Behind a child's pelvis, this piece lets the right leg of an exoskeleton swing sideways. Datum: the fore-and-aft pivot axis and the piece's front face.

- Pivot: two 20 × 37 × 9 bearings and a 14 mm spacer, from 2 to 34 mm back. A cap, 50 mm across, closes the rear with three M3 on a 43.5 mm circle.
- Leg flange 84 mm outward: four M5, 5 and 23 mm back, 13 mm above and below; two 6 mm dowels, 14 mm back, 11 mm above and below.
- Two ear plates, 35 mm apart, each on two M4, 61 mm out, 32 and 50 mm up. Their pin, 73 out and 86 up, brings 510 N.
- A cover's two M3 from above, 54 mm out, 58 up, 10 and 25 back.
- The leg hangs 110 mm ahead of the front face: 420 N, plus 30 N m from its drive.
- 20° out, 5° in.
- 60 a year.

The leg hangs far forward, 124 mm ahead of the dowels, so the flange sees 420 × 0.124 + 30 = 82 N m about the sideways axis. If the two dowels took it all, each would carry 82 / 0.022 = 3.7 kN. They sit in reamed holes, and the M5 screws clamp the joint.

I make the arm one milled piece of 7075, 35 mm deep throughout. That depth holds both bearings and sets the ears' spacing without shims. The 37 mm seat is bored from the rear to a 2 mm lip, so both bearings share one bore.

Between hub and flange a window removes metal near the middle, where bending needs it least. A narrow bay of the window runs on between the dowels. From above, a slot 9 mm wide and 31 mm deep separates the ears' blind threads. Concave radii of 10 and 12 mm lead the upright into flange and hub, so the ears' pull meets no sharp corner in the outline. The slot's floor is square, but there the pull brings the two prongs only about 10 MPa.

CAD program (CadQuery, mm):

```python
"""Right abduction arm, drawn as the left one and mirrored at the end.

The origin is the body's middle, on the hips' sideways axis and level with the pivot; y points back, z up.
The finished part has its pivot at x = -78 and its front face at y = 110, and outward is -x.
"""

import math
import cadquery as cq

RAIL_X = 160  # from the body's middle to the plane from which CORNER_FACE is measured
ABDUCTION_X = 78
PITCH = {2: 0.4, 2.5: 0.45, 3: 0.5, 4: 0.7, 5: 0.8, 6: 1}
DOWEL_FIT = 0.02
BEARINGS = {684: (4, 9, 4), 688: (8, 16, 5), 726: (6, 19, 6), 7904: (20, 37, 9)}
HIP_DRIVE_X = 26
ARM_Z = (8, 24)
EAR_SCREWS = [(139, 32), (139, 50)]
ARM_BAY, EAR_SLOT = (6, 5), (9, 31)  # the window's bay between the dowels: its end wall and half height; the slot between the ears' threads: its width and depth
ARM_Y = (110, 145)
HUB_D = 50
HUB_PCD = 43.5
PIVOT_BEARING = BEARINGS[7904]
CORNER_SCREWS, CORNER_DOWELS = [(y, z) for y in (115, 133) for z in (-13, 13)], [(124, -11), (124, 11)]  # y, z in the leg flange
CORNER_Z = (-30, 64)
CORNER_TOP_SCREWS = [(132, 120), (132, 135)]


def polar(r, angle, at=(0, 0)):
    return at[0] + r * math.cos(math.radians(angle)), at[1] + r * math.sin(math.radians(angle))


def ring(pcd, count, first=0, at=(0, 0)):
    return [polar(pcd / 2, first + 360 * k / count, at) for k in range(count)]


def tangent(a, b):
    """Heading, start and end of the line from one circle (u, v, r) to the next; r is negative where the way turns right."""
    heading = math.degrees(math.atan2(b[1] - a[1], b[0] - a[0]) - math.asin((b[2] - a[2]) / math.dist(a[:2], b[:2])))
    return heading, polar(a[2], heading - 90, a), polar(b[2], heading - 90, b)


def around(workplane, *circles):
    """The outline of a string laid anticlockwise round the circles."""
    lines = [tangent(a, b) for a, b in zip(circles, circles[1:] + circles[:1])]
    wire = workplane.moveTo(*lines[-1][2])
    for circle, before, after in zip(circles, lines[-1:] + lines[:-1], lines):
        r = circle[2]
        turn = math.copysign((after[0] - before[0]) * math.copysign(1, r) % 360, r)
        wire = wire.threePointArc(polar(r, before[0] + turn / 2 - 90, circle), after[1]).lineTo(*after[2])
    return wire.close()


def tapped(workplane, points, d, depth):
    """Blind threads, with the core drilled on for 2.5 pitches; depth is signed along the workplane's normal."""
    core, spare = d - PITCH[d], 2.5 * PITCH[d]
    way, depth = math.copysign(1, depth), abs(depth)
    profile = [
        (0, 0),
        (d / 2, 0),
        (d / 2, way * depth),
        (core / 2, way * depth),
        (core / 2, way * (depth + spare)),
        (0, way * (depth + spare + 0.3 * core)),
    ]
    tool = cq.Workplane("XZ").polyline(profile).close().revolve(360, (0, 0, 0), (0, 1, 0)).val()
    return workplane.pushPoints(points).eachpoint(lambda loc: tool.moved(loc), True)


ACTUATOR_Y = sum(ARM_Y) / 2
CORNER_FACE = HIP_DRIVE_X - ARM_Z[1]  # the leg flange's face, so far outward of RAIL_X

pivot, (front, back), top, seat = (ABDUCTION_X, 0), ARM_Y, CORNER_Z[1] - 6, RAIL_X + CORNER_FACE
(wall, bay), (wide, deep), end = ARM_BAY, EAR_SLOT, seat - 18

front_plane = cq.Workplane("XZ", origin=(0, front, 0))
back_plane = cq.Workplane("XZ", origin=(0, back, 0))
top_plane = cq.Workplane("XY", origin=(0, 0, top))
seat_plane = cq.Workplane("YZ", origin=(seat, 0, 0))

arm = around(
    back_plane,
    (*pivot, HUB_D / 2),
    (seat - 2, -19, 2),
    (seat - 2, 19, 2),
    (157, 31, -10),
    (142, top - 5, 5),
    (131, top - 5, 5),
    (112, 37, -12),
).extrude(back - front)

# Window with its bay between the dowels
window = (
    back_plane
    .polyline([
        (106, -17), (end, -15), (end, -bay), (seat - wall, -bay),
        (seat - wall, bay), (end, bay), (end, 19), (106, 19),
    ])
    .close()
    .extrude(back - front)
)
window = window.edges("|Y").filter(lambda e: abs(e.Center().z) > 10).fillet(5)
window = window.edges("|Y and >X").fillet(4.5)
window = window.edges(
    cq.selectors.BoxSelector((end - 1, front, -bay - 1), (end + 1, back, bay + 1))
).fillet(2)
arm = arm.cut(window)

# Slot between the ears
slot = top_plane.center((ABDUCTION_X + seat) / 2, ACTUATOR_Y).rect(seat - ABDUCTION_X, wide).extrude(-deep)
arm = arm.cut(slot)

# Pivot bearing's seat
arm = (
    arm
    .cut(back_plane.moveTo(*pivot).circle(PIVOT_BEARING[1] / 2).extrude(back - front - 2))
    .cut(back_plane.moveTo(*pivot).circle(32 / 2).extrude(back - front))
    .edges(cq.selectors.NearestToPointSelector((ABDUCTION_X, back, 0)))
    .chamfer(0.5)
)

# Threads and dowel holes
arm = (
    arm
    .cut(tapped(back_plane, ring(HUB_PCD, 3, 90, pivot), 3, 7))
    .cut(tapped(front_plane, EAR_SCREWS, 4, -9))
    .cut(tapped(back_plane, EAR_SCREWS, 4, 9))
    .cut(tapped(top_plane, CORNER_TOP_SCREWS, 3, -6))
    .cut(tapped(seat_plane, CORNER_SCREWS, 5, -11.5))
    .cut(seat_plane.pushPoints(CORNER_DOWELS).circle((6 - DOWEL_FIT) / 2).extrude(-24))
)

result = arm.mirror("YZ")
```
